This body carries air from filter to engine in a small two-stroke carburettor and houses its fuel passages. From the centre of the engine face (x across, y to the filter, z up), two M5 screws at x ±15.5 clamp it between a 14.3 mm port, with a 2.8 mm pulse hole at z 10.8, and a 19 mm filter opening at most 34 mm away. A pump cover closes it at z 14, with M4 screws at (−11.9, 4.2) and (8.7, 25.8); a metering cover at z −15, with M2.5 screws 22 × 24 mm apart about (1, 15). A 4.94 mm throttle shaft crosses at y 6.5, rising 26°, under 200 N sideways. M4 × 0.5 needles enter from x 19.5 at z −9.3, y 14.6 and 21.4. Air flows at 2.25 to 4.5 l/s, and the least flow must create 0.5 kPa of suction. Drills reach 14 diameters; 200,000 are needed yearly.

Fuel rooms, an air passage and true bores in one piece, 200,000 times a year, call for a die casting in aluminium A380. The die cores the inlet bell, the chambers and the thick places; milling and drilling finish the sealing faces and bores.

The throat is 9.5 mm: 2.25 l/s through 71 mm² runs at 32 m/s and gives 0.6 kPa. On the engine side the throttle bore is 14.3 mm, on the filter side the bell opens to 19.05 mm, and the whole is 30 mm long.

The shaft runs in a reamed 5 mm bore, in bearings about 9 and 11 mm long either side of the air. Its slant leaves 1.5 mm of metal to the mounting holes, and 0.7 mm beside one spot face. Pockets 10 mm long between the mounting ears save metal, with 3° of draft.

The needle jets are 1.3 and 1.4 mm, wide enough for a drill to reach them from the boss within 13 diameters.

The model, in FreeCAD:

```python
"""Body."""

import FreeCAD as App
import Part
from FreeCAD import Vector
from math import cos, radians, sin, sqrt, tan

X, Y, Z = Vector(1, 0, 0), Vector(0, 1, 0), Vector(0, 0, 1)
LENGTH, TOP, BOTTOM, LEFT = 30, 14, -15, -15.5
MOUNT_PITCH, MOUNT_D, MOUNT_CHAMFER = 31, 5.5, 6.5
EAR_X, FRONT_EAR, REAR_EAR, WAIST = 20.3, 11.1, 21.1, 18
POCKET_X, SIDE_DRAFT = 9.5, 3
BORE_D, BORE_DEPTH = 14.3, 14.3
VENTURI_D, THROAT_Y, INLET_D = 9.5, (19, 22.4), 19.05
MOUNT_LEAD, BORE_CHAMFER = 7.5, 0.3
MOUNT_MOUTHS = [(Vector(s * MOUNT_PITCH / 2, y, 0), way) for y, way in ((-0.5, Y), (LENGTH + 0.5, -Y)) for s in (-1, 1)]
PULSE_D, PULSE_Z = 2.8, 10.8
BOSS_X, BOSS_R, BOSS_MARK = 19.5, 3.6, ((7.7, -12), 2.8)
LEAD_IN = 0.15
UNREAMED = 0.5
CORE_PINS = [((14.2, 8), 3.6, 8.5), ((-11.6, 7), 3, 5), ((7.3, 27), 2.6, 6), ((-5.8, 27), 2.6, 6)]  # place, diameter and depth in the metering face
CORE_POCKET, CORE_DEPTH = [(-9.6, 22.6, 2), (-1.6, 22.6, 1), (-1.6, 19.6, 1.5), (4.4, 19.6, 1.5), (4.4, 27.6, 2), (-9.6, 27.6, 2)], 4.5  # in the pump face
SLANT = 26
SHAFT_Y = 6.5
SHAFT_BORE = 5
FLANK = 16.2
CLIP_SEAT = -18.5
SPOT_D = 8.5
COIL_R = 3.8
COIL_LEGS = (5, 5.25)
SHAFT_AT, SHAFT_DIR = Vector(0, SHAFT_Y, 0), Vector(cos(radians(SLANT)), 0, sin(radians(SLANT)))
SET_BACK = 0.2  # the pump stack stays behind both mounting faces
PUMP_OUTLINE = [(LEFT, SET_BACK, 0.8), (11.2, SET_BACK, 0.8), (11.2, 11.8, 1), (14.5, 14, 1), (14.5, LENGTH - SET_BACK, 1), (LEFT, LENGTH - SET_BACK, 1)]
PUMP_AT, PUMP_R, PUMP_DEPTH = (4.3, 8.3), 5, 2
PULSE_PORT, INLET_PORT, PUMP_PORT, PURGE_PORT, PORT_D = (-0.4, 2.7), (-8, 9.2), (-5, 9.2), (7.2, 18.5), 1.8
DOWELS = [(-5, 3), (-12.7, 26.5)]
DOWEL_HOLE = 2.5
WELL_D, SCREEN_D, SCREEN_Z = 6.2, 5, 11.5
BULB_AT = Vector(-1.6, 15, 0)
TOP_SCREW_OFFSET = Vector(10.3, 10.8, 0)
TOP_SCREWS = [BULB_AT - TOP_SCREW_OFFSET, BULB_AT + TOP_SCREW_OFFSET]
INLET_Z = 9.4
INLET_TUBE = 3.5
BARB_SHANK = 4.5
NEEDLE_Y, NEEDLE_Z, NEEDLE_PITCH = (14.6, 21.4), -9.3, 0.5  # low, high
JET_X = 6.4
GALLERY_D = 2.5
LOW_JET, HIGH_JET = (1.3, 2), (1.4, 7)  # bore and the needle's half angle: 0.09 and 0.32 mm2 as set
METER_AT = Vector(1, 15, 0)
METER_SCREW_PITCH = (22, 24)
METER_SCREWS = [METER_AT + Vector(i * METER_SCREW_PITCH[0] / 2, j * METER_SCREW_PITCH[1] / 2, 0) for i in (-1, 1) for j in (-1, 1)]
CHAMBER_R = 11
FLOOR = -11.4
ROCKER = App.Placement(METER_AT, App.Rotation(Z, 160))  # x runs from the button to the inlet needle
SPRING_ARM, PIVOT_ARM, NEEDLE_ARM = 3.2, 5.6, 9
ROCKER_Z, ROCKER_T, ROCKER_W, PIN_D, PIN_L = FLOOR - 1.65, 0.4, 3.2, 1.5, 8
PIN_PROUD = 0.15
EAR_R = 1.5
EAR_POCKET = 2.9
METER_SPRING = (0.2, 2.8, 4.4)
SEAT_Z = -3
SEAT_D = 1.2
NEEDLE_BORE = 3.2
NEEDLE_BOSS, NEEDLE_SPOT = 4.8, (5, 0.3)  # boss round the needle's bore; diameter of its spot face and depth in the floor
INLET_NEEDLE = ROCKER.multVec(Vector(NEEDLE_ARM, 0, 0))
PIN_SCREW = ROCKER.multVec(Vector(PIVOT_ARM, 5.6, 0))
IDLE_POCKET, IDLE_PORTS, PLUG = Vector(2.5, 11, 0), (7.7, 9.1, 10.6), (8.5, 0.8)
NOZZLE_AT = Vector(1.2, NEEDLE_Y[1], FLOOR)
CHECK_AT = Vector(9.2, NEEDLE_Y[0], -13.8)
CAGE_D = 4
SIDEWAYS = App.Rotation(Vector(1, 1, 1), 120)  # turns x to y, y to z and z to x


class Bore:
    def __init__(self, name, at, along, d, depth, point=118, thread=None, reamed=False):
        self.name, self.at, self.along, self.d, self.depth = name, at, along, d, depth
        self.point, self.thread, self.reamed = point, thread, reamed


def link(name, port, face, way, d):
    """A slanted drilling from the pump chamber to a port, which passes behind the sealing land."""
    run, slope, start = Vector(*port, 0) - Vector(*PUMP_AT, 0), radians(30), 1.8
    heading = Vector(run).normalize()
    return Bore(name, Vector(*PUMP_AT, face) + heading * start, heading * cos(slope) + way * sin(slope), d, (run.Length - start) / cos(slope))


def jet(y, d, depth):
    """Thread, gallery and seat of a mixture needle, in line."""
    mouth = Vector(BOSS_X, y, NEEDLE_Z)
    return [Bore("needle thread", mouth, -X, 3.5, 7.8, thread=(4, NEEDLE_PITCH, 7)),
            Bore("needle gallery", mouth, -X, GALLERY_D, BOSS_X - JET_X - (GALLERY_D - d) / 2 / tan(radians(59))),
            Bore("jet", Vector(JET_X, y, NEEDLE_Z), -X, d, depth)]


BODY_BORES = [
    Bore("pulse hole", Vector(0, 0, PULSE_Z), Y, PULSE_D, 4),
    *[Bore("mounting hole", Vector(s * MOUNT_PITCH / 2, y, 0), way, MOUNT_D, 14) for y, way in ((0, Y), (LENGTH, -Y)) for s in (-1, 1)],
    *[Bore("pump cover screw", p + Z * TOP, -Z, 3.3, 7.9, thread=(4, 0.7, 6.8)) for p in TOP_SCREWS],
    *[Bore("metering cover screw", p + Z * BOTTOM, Z, 2.05, 5.6, thread=(2.5, 0.45, 4.8)) for p in METER_SCREWS],
    Bore("shaft bore", SHAFT_AT + SHAFT_DIR * FLANK, -SHAFT_DIR, SHAFT_BORE, FLANK - CLIP_SEAT + 1, reamed=True),
]
BODY_PASSAGES = [
    Bore("spring anchor", SHAFT_AT - Y * COIL_R + SHAFT_DIR.cross(Y) * COIL_LEGS[0] + SHAFT_DIR * FLANK, -SHAFT_DIR, 0.9, 2.8),
    *[Bore("dowel hole", Vector(*p, TOP), -Z, DOWEL_HOLE, 2.2) for p in DOWELS],
    Bore("pulse port", Vector(*PULSE_PORT, TOP), -Z, PORT_D, TOP - PULSE_Z),
    *[Bore("fuel port", Vector(*p, TOP), -Z, PORT_D, TOP - INLET_Z) for p in (INLET_PORT, PUMP_PORT)],
    Bore("screen seat", INLET_NEEDLE + Z * TOP, -Z, SCREEN_D, TOP - SCREEN_Z, 180),
    Bore("screen well", INLET_NEEDLE + Z * SCREEN_Z, -Z, SCREEN_D - 1, 1.5),
    Bore("needle feed", INLET_NEEDLE + Z * SCREEN_Z, -Z, 2, SCREEN_Z - SEAT_Z - 2),
    Bore("purge passage", Vector(*PURGE_PORT, TOP), -Z, 1.5, TOP + 0.5),
    Bore("purge passage", Vector(*PURGE_PORT, FLOOR), Z, 1.5, 0.5 - FLOOR),  # it starts where the chamber's air gathers
    Bore("pin screw", PIN_SCREW + Z * FLOOR, Z, 1.6, 4.9, thread=(2, 0.4, 4.2)),
    Bore("inlet needle bore", INLET_NEEDLE + Z * FLOOR, Z, NEEDLE_BORE, SEAT_Z - FLOOR, 180),
    Bore("inlet needle seat", INLET_NEEDLE + Z * SEAT_Z, Z, SEAT_D, 2.5),
    Bore("nozzle seat", NOZZLE_AT, Z, CAGE_D, 8.6, reamed=True),
    Bore("check seat", CHECK_AT, Z, CAGE_D, 3.8, 180, reamed=True),
    Bore("high feed", Vector(JET_X + 1.7, NEEDLE_Y[1], FLOOR), Z, 1.2, NEEDLE_Z - FLOOR),
    *[Bore("idle port", Vector(IDLE_POCKET.x, y, NEEDLE_Z + 0.7), Z, 0.8, 2.1) for y in IDLE_PORTS],
]
BODY_CROSS_HOLES = [
    *jet(NEEDLE_Y[0], LOW_JET[0], JET_X - IDLE_POCKET.x - 0.5),
    *jet(NEEDLE_Y[1], HIGH_JET[0], JET_X - NOZZLE_AT.x - 1),
    Bore("inlet barb seat", Vector(LEFT, INLET_PORT[1], INLET_Z), X, INLET_TUBE, BARB_SHANK + UNREAMED, reamed=True),
    Bore("fuel inlet", Vector(LEFT, INLET_PORT[1], INLET_Z), X, 2, INLET_PORT[0] - LEFT),
    link("pump link", PUMP_PORT, TOP, -Z, 1.5),
]


def outline(corners):
    """A closed wire from (x, y) corners, of which those with a third number are rounded by it."""
    points = [Vector(c[0], c[1], 0) for c in corners]
    bends = []
    for i, c in enumerate(corners):
        p = points[i]
        if len(c) == 3:
            back = (points[i - 1] - p).normalize()
            ahead = (points[(i + 1) % len(points)] - p).normalize()
            half = back.getAngle(ahead) / 2
            reach = c[2] / tan(half)
            middle = p + (back + ahead).normalize() * (c[2] / sin(half) - c[2])
            bends.append((p + back * reach, middle, p + ahead * reach))
        else:
            bends.append((p,))
    edges = []
    for i, bend in enumerate(bends):
        edges.append(Part.LineSegment(bends[i - 1][-1], bend[0]).toShape())
        if len(bend) == 3:
            edges.append(Part.Arc(*bend).toShape())
    return Part.Wire(edges)


def turned(profile, at, along):
    """A solid of revolution from (radius, height) corners, which stands at a point along a direction."""
    # the seam of a level drilling lies above or below its axis, clear of the rims of upright ones
    if abs(along.z) > abs(along.x):
        seam = Y.cross(along)
    elif along.x:
        seam = along.cross(Y)
    else:
        seam = X.cross(along)
    solid = Part.Face(outline(profile)).revolve(Vector(0, 0, 0), Y, 360)
    solid.Placement = App.Placement(at, App.Rotation(seam, along, seam.cross(along), "YXZ"))
    return solid


def drafted(corners, height, angle, edge=0):
    """A prism that narrows away from z = 0, upward or downward; edge rounds its far face."""
    inset = abs(height) * tan(radians(angle))
    far = []
    for i, (x, y, *radius) in enumerate(corners):  # counterclockwise
        last, following = corners[i - 1], corners[(i + 1) % len(corners)]
        come = Vector(x - last[0], y - last[1], 0).normalize()
        go = Vector(following[0] - x, following[1] - y, 0).normalize()
        shift = Z.cross(come + go) * (inset / (1 + come.dot(go)))
        growth = -inset if come.cross(go).z > 0 else inset
        far.append((x + shift.x, y + shift.y, *[r + growth for r in radius]))
    prism = Part.makeLoft([outline(corners), outline(far).translated(Z * height)], True, True)
    if edge:
        rim = [e for e in prism.Edges if all(abs(v.Z - height) < 1e-5 for v in e.Vertexes)]
        prism = prism.makeFillet(edge, rim)
    return prism


def drilled(bores):
    """The room that drills and taps leave."""
    rooms = []
    for b in bores:
        r, tip = b.d / 2, b.depth + round(b.d / 2 / tan(radians(b.point / 2)), 4)
        mouth = [(b.thread[0] / 2, -0.2), (b.thread[0] / 2, b.thread[2]), (r, b.thread[2])] if b.thread else [(r, -0.2)]
        if b.reamed:
            mouth = [(r + LEAD_IN, -0.2), (r + LEAD_IN, 0), (r, LEAD_IN)]
        rooms.append(turned([(0, -0.2), *mouth, (r, b.depth), (0, tip)], b.at, b.along))
    return rooms


def body_casting(stock=0.0):
    """The body as it leaves the die; stock lies on the four sealing faces."""
    cone = Part.makeCone
    top, bottom = TOP + stock, BOTTOM - stock
    left = [(LEFT, top), (LEFT, 4.4), (-EAR_X, 4, 3.6)]
    front = [(-EAR_X, -1.1, 4.8), (-14.3, -13.4), (-14.1, bottom),
             (14.5, bottom), (14.7, -12.6, 5), (EAR_X, -1.1, 4.8), (EAR_X, 4.4, 4), (15.7, 4.8, 1.2), (11.2, TOP - 0.1), (11.2, top)]
    rear = [(-EAR_X, -4.2, 4.4), (-13, -4.9, 1.5), (-13, bottom),
            (15.5, bottom), (15.5, -4.9, 1), (EAR_X, -4.2, 4.4), (EAR_X, 3.6, 3), (17.7, 4.4, 1), (14.5, 10.8), (14.5, top)]
    upright = App.Rotation(X, 90)
    part = Part.Face(outline(left + front)).extrude(Z * -(WAIST + stock))
    part.Placement = App.Placement(Vector(0, -stock, 0), upright)
    back = Part.Face(outline(left + rear)).extrude(Z * -(LENGTH - WAIST + stock))
    back.Placement = App.Placement(Vector(0, WAIST, 0), upright)
    part = part.fuse(back)
    shoulder = outline([(10, 11.8), *[c[:2] for c in PUMP_OUTLINE[2:4]], (14.5, REAR_EAR), (10, REAR_EAR)])
    part = part.fuse(Part.Face(shoulder.translated(Z * top)).extrude(Z * (-4 - stock))).removeSplitter()
    for side, x, lean, low, high in ((1, POCKET_X, 0, -9.4, 11.5), (-1, -POCKET_X - 1.5, 1.3, -11.5, 10.5)):  # pockets between the ears
        pocket = drafted([(FRONT_EAR, low, 1.7), (REAR_EAR, low, 1.7), (REAR_EAR, high, 1.7), (FRONT_EAR + lean, high, 1.7)], -12 * side, SIDE_DRAFT, edge=0.8)
        pocket.Placement = App.Placement(Vector(x + 12 * side, 0, 0), SIDEWAYS)
        part = part.cut(pocket)
    # needle boss
    boss = drafted([(3.6, bottom - 1), (25.6, bottom - 1), (25.6, NEEDLE_Z), (NEEDLE_Y[1], -8.2), (4.6, -8.2, 1)], BOSS_X - POCKET_X + 0.5, SIDE_DRAFT, edge=0.3)
    boss.Placement = App.Placement(Vector(POCKET_X - 0.5, 0, 0), SIDEWAYS)
    part = part.fuse(boss)
    for y in NEEDLE_Y:
        part = part.fuse(cone(BOSS_R - 0.1, BOSS_R + 0.4, BOSS_X - POCKET_X + 0.5, Vector(BOSS_X, y, NEEDLE_Z), -X))
    part = part.cut(Part.makeBox(100, 100, 10, Vector(-50, -50, bottom - 10)))
    # round recess in the needle boss
    part = part.cut(cone(BOSS_MARK[1] / 2, BOSS_MARK[1] / 2 - 0.1, 0.2, Vector(BOSS_X, *BOSS_MARK[0]), -X))
    # blind boss
    part = part.fuse(turned([(0, 0), (3.1, 0), (2.8, 6, 1.3), (0, 6)], Vector(POCKET_X - 0.5, 18.5, 6), X))
    part = part.removeSplitter()

    throat, mouth = VENTURI_D / 2 - 0.25, INLET_D / 2
    # cored bore, diffuser and inlet bell
    bell_start, bell_end, bell_r = Vector(throat + 0.18, THROAT_Y[1], 0), Vector(mouth - 0.1, LENGTH - 1, 0), 7
    half = (bell_end - bell_start) * 0.5
    bell_middle = bell_start + half + Z.cross(half).normalize() * (bell_r - sqrt(bell_r ** 2 - half.Length ** 2))
    walls = Part.makePolygon([
        bell_end, Vector(mouth + 0.05, LENGTH + 0.5, 0), Vector(0, LENGTH + 0.5, 0), Vector(0, -0.5, 0), Vector(BORE_D / 2 - 0.2, -0.5, 0),
        Vector(BORE_D / 2 - 0.8, BORE_DEPTH, 0), Vector(throat, THROAT_Y[0], 0), bell_start])
    bell = Part.Arc(bell_start, bell_middle, bell_end).toShape()
    air = Part.Face(Part.Wire([*walls.Edges, bell])).revolve(Vector(0, 0, 0), Y, 360)
    part = part.cut(air)
    for at, way in MOUNT_MOUTHS:  # cored leads of the mounting holes
        part = part.cut(cone(MOUNT_D / 2 - 0.25, MOUNT_D / 2 - 0.55, MOUNT_LEAD, at, way))
    for p in TOP_SCREWS:  # cored leads of the top screws
        part = part.cut(cone(1.45, 1, 7.5, p + Z * (TOP + 0.5), -Z))
    # cored lead of the inlet
    part = part.cut(cone(1.45, 1.1, BARB_SHANK, Vector(LEFT, INLET_PORT[1], INLET_Z), X))
    for place, d, depth in CORE_PINS:  # thick places are cored out
        part = part.cut(cone(d / 2, d / 2 - 0.07 * depth, depth + 0.5, Vector(*place, BOTTOM - 0.5), Z))
    part = part.cut(drafted(CORE_POCKET, -CORE_DEPTH - 0.5, 6).translated(Z * (TOP + 0.5)))

    # wet side of the pump
    wet = [(0, -PUMP_DEPTH), (PUMP_R - 1.6, -PUMP_DEPTH, 1.5), (PUMP_R, 0), (PUMP_R + 0.05, 0.5), (0, 0.5)]
    part = part.cut(turned(wet, Vector(*PUMP_AT, TOP), Z))
    # well of the outlet flap, and the cored lead of the screen's seat
    part = part.cut(cone(WELL_D / 2, WELL_D / 2 - 0.2, 1.6, INLET_NEEDLE + Z * (TOP + 0.5), -Z))
    part = part.cut(cone(1.8, 1.45, 4.2, INLET_NEEDLE + Z * (TOP + 0.5), -Z))

    # metering chamber
    part = part.cut(cone(CHAMBER_R + 0.05, CHAMBER_R - 0.25, FLOOR - BOTTOM + 0.5, METER_AT + Z * (BOTTOM - 0.5), Z))
    # pad for the idle check valve
    pad = drafted([(-3.3, -3.3, 3.3), (3.5, -3.3), (3.5, 3.3), (-3.3, 3.3, 3.1)], CHECK_AT.z - FLOOR, 4)
    part = part.fuse(pad.translated(Vector(CHECK_AT.x, CHECK_AT.y, FLOOR)))
    # pocket for the lever's ears
    ear_x, ear_y = EAR_R + 0.6, ROCKER_W / 2 + 1.3
    pivot = ROCKER * App.Placement(Vector(PIVOT_ARM, 0, FLOOR), App.Rotation())
    ears = drafted([(-ear_x, -ear_y, 0.8), (ear_x, -ear_y, 0.8), (ear_x, ear_y, 0.8), (-ear_x, ear_y, 0.8)], EAR_POCKET, 6)
    ears.Placement = pivot
    part = part.cut(ears)
    # boss that guides the inlet needle all round
    part = part.fuse(cone(NEEDLE_BOSS / 2, NEEDLE_BOSS / 2 + 0.2, EAR_POCKET, INLET_NEEDLE + Z * FLOOR, Z))
    pin = Part.makeBox(PIN_D + 0.1, PIN_L + 0.2, PIN_D - PIN_PROUD)
    pin.Placement = pivot * App.Placement(Vector(-(PIN_D + 0.1) / 2, -(PIN_L + 0.2) / 2, 0), App.Rotation())
    part = part.cut(pin)
    spring_at = ROCKER.multVec(Vector(SPRING_ARM, 0, FLOOR))
    part = part.cut(cone(1.85, 1.5, ROCKER_Z + ROCKER_T + METER_SPRING[2] - FLOOR, spring_at, Z))
    part = part.cut(cone(4, 3.65, NEEDLE_Z + 0.7 - FLOOR, IDLE_POCKET + Z * FLOOR, Z))
    return part.removeSplitter()


cylinder, cone = Part.makeCylinder, Part.makeCone
origin = Vector(0, 0, 0)
part = body_casting()
part = part.cut(cylinder(BORE_D / 2, BORE_DEPTH, origin, Y))
part = part.cut(cylinder(VENTURI_D / 2, LENGTH, origin, Y))
part = part.cut(cone(BORE_D / 2 + BORE_CHAMFER, BORE_D / 2 - BORE_CHAMFER, 2 * BORE_CHAMFER, origin, Y))
for s in (-1, 1):
    part = part.cut(cone(MOUNT_CHAMFER / 2, 0, MOUNT_CHAMFER / 2, Vector(s * MOUNT_PITCH / 2, 0, 0), Y))
for offset, way in ((FLANK, SHAFT_DIR), (CLIP_SEAT, -SHAFT_DIR)):  # spot faces
    part = part.cut(cylinder(SPOT_D / 2, 6, SHAFT_AT + SHAFT_DIR * offset, way))
part = part.cut(cylinder(PLUG[0] / 2, PLUG[1], IDLE_POCKET + Z * FLOOR, Z))
# spot face of the inlet needle's bore
part = part.cut(cylinder(NEEDLE_SPOT[0] / 2, FLOOR - BOTTOM + NEEDLE_SPOT[1], INLET_NEEDLE + Z * BOTTOM, Z))
for room in drilled(BODY_BORES + BODY_PASSAGES + BODY_CROSS_HOLES):
    part = part.cut(room)

result = part.removeSplitter()
Part.show(result)
```
